Please design the cross beam of a standing aid's armrest, 100 a year. It joins a bent tube ring to the post in the middle.

The datum is the post's axis at the height of the ring's tube. The ring is 32 mm steel tube, bent to a half circle of 222 mm centreline radius whose centre is 98 mm behind the datum, and runs straight back from there in two tails 372 mm long; the beam joins the inside of the half circle at both ends. The post's end, 80 × 40 mm, bears on the beam 15 mm below the datum. Round it a welded socket, 96.5 mm wide and 52.5 mm deep, hangs from the beam. Two upright hand grips on 22 mm tubes stand 153 mm left and right, in line with the beam.

A 100 kg user hangs from two eyes on the ring, 420 mm behind the datum and 222 mm to each side.

Because the user hangs so far behind it, the beam is mostly twisted: 490 N × 420 mm = 206 N·m in each half. That calls for a closed section. I use 50 × 30 × 3.2 mm box tube in S355, laid flat. Away from the grip holes the twist gives about 26 MPa, and bending at the socket's side, 174 mm in from the eye, adds about 20 MPa.

Lying flat, its 30 mm height puts the underside exactly on the post's end, and its 50 mm width nearly covers the socket.

The ring slopes by about 26° where the beam meets it. Each end is therefore sawn at 28°, then coped with a ball mill to the ring's curve, leaving a 0.1 mm root gap for the weld.

Two 22.2 mm holes go through the top wall only. The grip tubes drop in, stand on the bottom wall and are welded at the top.

The part in CadQuery (millimetres):

```python
"""Beam. Along x; mitred and coped to the inside of the ring."""

from math import cos, radians, sin, tan
import cadquery as cq

POST_Y = 282
RING_D = 32
RING_R = 222
RING_Y = 380
BEAM_W, BEAM_H, BEAM_WALL, BEAM_R = 50, 30, 3.2, 4.8
BEAM_MITRE, BEAM_BACK, BEAM_GAP = 28, 10, 0.1  # the sawn end stops this far short of the ring's axis; root gap of the weld
GRIP_X = 153
STUB_D = 22
BEAM_END = (RING_R - BEAM_BACK - (RING_Y - POST_Y) * sin(radians(BEAM_MITRE))) / cos(radians(BEAM_MITRE))

bore = (
    cq.Workplane("XY")
    .box(2 * RING_R, BEAM_W - 2 * BEAM_WALL, BEAM_H - 2 * BEAM_WALL)
    .edges("|X")
    .fillet(BEAM_R - BEAM_WALL)
)
beam = cq.Workplane("XY").box(2 * RING_R, BEAM_W, BEAM_H).edges("|X").fillet(BEAM_R).cut(bore)

skew = BEAM_W * tan(radians(BEAM_MITRE))
mitred = (
    cq.Workplane("XY")
    .polyline([
        (-BEAM_END + skew, -BEAM_W),
        (BEAM_END - skew, -BEAM_W),
        (BEAM_END + skew, BEAM_W),
        (-BEAM_END - skew, BEAM_W),
    ])
    .close()
    .extrude(BEAM_H, both=True)
)
ring = (
    cq.Workplane("XZ", origin=(0, RING_Y - POST_Y, 0))
    .moveTo(RING_R, 0)
    .circle(RING_D / 2 + BEAM_GAP)
    .revolve(360, (0, 0, 0), (0, 1, 0))
)
stubs = (
    cq.Workplane("XY")
    .pushPoints([(-GRIP_X, 0), (GRIP_X, 0)])
    .circle(STUB_D / 2 + 0.1)
    .extrude(BEAM_H)
)

result = beam.intersect(mitred).cut(ring).cut(stubs)
```
